In a multichannel pipette each channel has its own body, which holds the tip below and the piston's seal above, and gives way when a tip is pushed on.

Heights are from its lower end:

- Tip: needs a cone 3.1 mm across at the end, widening 0.07 mm per mm, and seats 5 mm deep. A stripper slides down over the cone. At rest its hole begins at 6.25 to 7 mm, depending on the channel, where it is 4.0 mm across, and ends at 11.3 mm, where it is 4.3 mm.
- Housing: a 4.3 mm hole at 14.2 to 16.2 mm; ribs at 25.4 to 27 mm (4.6 mm hole) and 30.5 to 32.1 mm (6.24 mm hole). The body must rest on the lower rib, lift 2 mm and stop at the upper. Channels are 9 mm apart.
- Piston: 1.01 mm across, its end moving between 28.5 and 13.5 mm. It is sealed by a 1 x 1 mm O-ring, which a retainer holds down from above; the ring's upper side is at 33.4 mm.

A tip goes on with about 6 N. Sample vapour, ethanol and steam at 121 °C reach it. 40,000 a year.

At 40,000 a year this is a moulding. PVDF slides in the housing, and stands vapour, ethanol and steam. The seal lies still in the body; only the piston slides on it.

The cone keeps the tip's taper for 12 mm, where it is 3.94 mm across, so the stripper still passes. A flange of 7.6 x 1.5 mm rests at 27 mm; between ribs 3.5 mm apart it can lift exactly 2 mm. The mould parts at this flange, so no seam crosses the sealing cone.

The O-ring sits on a floor at 32.4 mm in a 2.75 mm bore. That leaves it (2.75 - 1.01) / 2 = 0.87 mm, a squeeze of 13%. Above it the bore opens at about 20° to 3.47 mm, so the ring goes in without being cut.

Below the seal the bore is kept narrow to hold little air: 1.54 mm at both ends and 1.24 mm at a waist at 17 mm, where the two core pins meet. The piston still clears it by 0.11 mm a side.

CAD program (CadQuery, mm):

```python
"""Cylinder."""

import cadquery as cq

CONE_D = 3.1
CONE_TAPER = 0.07
CONE_L = 12
NOSE = 14.2
CYL_SEAT = 27
CYL_FLANGE = 28.5
CYL_TOP = 36
BORE_WAIST = 17
GLAND = 32.4
GLAND_D = 2.75


def turned(*points):
    """A body of revolution about z from (radius, height) corners."""
    return cq.Workplane("XZ").polyline(points).close().revolve(360, (0, 0, 0), (0, 1, 0))


def make_cylinder():  # the tip's cone is at its lower end
    r, gland = CONE_D / 2, GLAND_D / 2
    return turned((0.77, 0), (r, 0), (r + CONE_TAPER * CONE_L / 2, CONE_L), (2.03, NOSE + 1.6), (2.15, CYL_SEAT), (3.8, CYL_SEAT), (3.8, CYL_FLANGE),
                  (3.05, CYL_FLANGE), (2.97, CYL_TOP), (gland + 0.36, CYL_TOP), (gland + 0.36, CYL_TOP - 0.8), (gland, CYL_TOP - 1.8), (gland, GLAND),
                  (0.77, GLAND), (0.64, BORE_WAIST), (0.62, BORE_WAIST))


result = make_cylinder()
```
